Two of these halves, closed round a hook's head, join the hook to the end of a hoist's load chain and let it swivel. From the axis of the cross pin that carries the last link, the shoulder of the hook's head is 34 mm away; the head is 30 mm across and 11 mm long with an underside that slopes 0.3 toward the rim, the shank is 20 mm, and a collar on the hook starts 48 mm from the pin. The pin is 10.8 mm thick and the chain is 9 x 27 mm, 30 mm wide, with its last link lying in the joint plane and the next one square to it. The pair carries 36.8 kN at proof load, outdoors; 12,000 halves a year.

The two halves are identical, so one die serves both. The parting lies on the joint plane, and the outside is round or has 7 degrees of draft.

The socket is forged in. Its seat follows the 0.3 slope of the hook's head, so it narrows with depth and leaves the die. The head bears between about 23.6 and 30 mm diameter, some 140 MPa at proof load, on 11 mm of steel. Round the head the wall goes from 16 to 22 mm radius, so 36.8 kN / 716 mm² = 51 MPa. A 32 mm room lets the head turn.

Beds for the last two links let the chain enter straight. The last link's bed is only 5.5 mm deep, so the pin is held close to the link, which keeps its bending low. The sloped seat tries to part the halves, so a 6 mm flange takes four 6 mm rivets. The steel is 42CrMo4, hardened and tempered, with the holes drilled in a jig.

CAD program (FreeCAD, mm):

```python
"""Bottom holder."""

import math
import FreeCAD as App
import Part
from FreeCAD import Vector

WIRE = 9
LINK_W = 30
SHANK_D = 20
HEAD_D = 30
HEAD_L = 11
SEAT_T = 11
SEAT_SLOPE = 0.3
DRAFT = 7
BOTTOM_SEAT = 34
HOLDER_HALF = 22.5
HOLDER_T = 23
FLANGE_T = 6
BOTTOM_RIVETS = [(x, y) for x in (-30.5, 30.5) for y in (-1, 27)]
CHAIN_PIN_D = 11


def both(half):
    """Corners on one side of the y axis, and their mirror images."""
    return [*half, *((-x, y, *r) for x, y, *r in half[::-1])]


def outline(corners, inset=0, z=0):
    """A polygon of corners (x, y) or (x, y, radius), moved in by inset, at height z."""
    points, bends, edges = [Vector(c[0], c[1], z) for c in corners], [], []
    for corner, before, at, after in zip(corners, points[-1:] + points, points, points[1:] + points):
        a, b, radius = (before - at).normalize(), (after - at).normalize(), sum(corner[2:])
        angle = a.getAngle(b)
        if radius:
            radius -= inset
        at = at + (a + b) * (inset / math.sin(angle))
        cut = radius / math.tan(angle / 2)
        middle = at + (a + b).normalize() * (radius / math.sin(angle / 2) - radius)
        bends.append((at + a * cut, middle, at + b * cut))
    for (start, middle, end), following in zip(bends, bends[1:] + bends):
        if (end - start).Length > 1e-6:
            edges.append(Part.Arc(start, middle, end).toShape())
        edges.append(Part.LineSegment(end, following[0]).toShape())
    return Part.Wire(edges)


def drafted(corners, height):
    """A block on the outline of the corners, with drafted sides."""
    top = outline(corners, height * math.tan(math.radians(DRAFT)), height)
    return Part.makeLoft([outline(corners), top], True, True)


def level(part, z):
    """The edges that lie at height z."""
    return [e for e in part.Edges if abs(e.BoundBox.ZMin - z) + abs(e.BoundBox.ZMax - z) < 0.01]


def socket(seat):
    """The room for a hook's head and shank."""
    cone = [(d, seat - SEAT_SLOPE * (d - SHANK_D) / 2, radius) for d, radius in ((HEAD_D + 2, 0), (SHANK_D + 1.5, 1.5))]
    profile = [
        (0, seat - HEAD_L - 5),
        (2, seat - HEAD_L - 5),
        (HEAD_D + 2, seat - HEAD_L - 0.5),
        *cone,
        (SHANK_D + 1.5, seat + SEAT_T + 5),
        (0, seat + SEAT_T + 5),
    ]
    face = Part.Face(outline([(d / 2, *rest) for d, *rest in profile]))
    return face.revolve(Vector(0, 0, 0), Vector(0, 1, 0), 360)


def link_beds():
    """The room for the chain's last two links."""
    beds = [
        drafted(both([(half + 7, -40), (half, end, half - 1)]), depth)
        for half, end, depth in ((LINK_W / 2 + 1.5, 16.5, WIRE / 2 + 1), (WIRE / 2 + 4.5, -9, LINK_W / 2 + 1))
    ]
    return beds[0].fuse(beds[1]).removeSplitter()


def flange(rivets, radius):
    (x0, y0), (x1, y1) = rivets[0], rivets[-1]
    corners = both([(x1 + radius, y0 - radius, radius - 0.5), (x1 + radius, y1 + radius, radius - 0.5)])
    plate = drafted(corners, FLANGE_T)
    return plate.makeFillet(1.5, level(plate, FLANGE_T))


def bottom_holder_forging():
    block = drafted(both([(HOLDER_HALF, -22, 12), (HOLDER_HALF, 17, 9)]), HOLDER_T)
    block = block.makeFillet(4, level(block, HOLDER_T))
    profile = outline([(0, 5), (HOLDER_HALF - 0.5, 5), (HOLDER_HALF - 0.5, BOTTOM_SEAT + SEAT_T - 4.5, 5), (0, BOTTOM_SEAT + SEAT_T + 4.5)])
    barrel = Part.Face(profile).revolve(Vector(0, 0, 0), Vector(0, -1, 0), 180)
    body = block.fuse(barrel).removeSplitter()
    body = body.fuse(flange(BOTTOM_RIVETS, 11.5)).removeSplitter()
    return body.cut(socket(BOTTOM_SEAT)).cut(link_beds()).removeSplitter()


forging = bottom_holder_forging()
pin_d = CHAIN_PIN_D
rivets = BOTTOM_RIVETS

result = forging.cut(Part.makeCylinder(pin_d / 2, HOLDER_T + 2, Vector(0, 0, -1)))
for x, y in rivets:
    result = result.cut(Part.makeCylinder(3.1, HOLDER_T + 2, Vector(x, y, -1)))
result = result.removeSplitter()

Part.show(result)
```
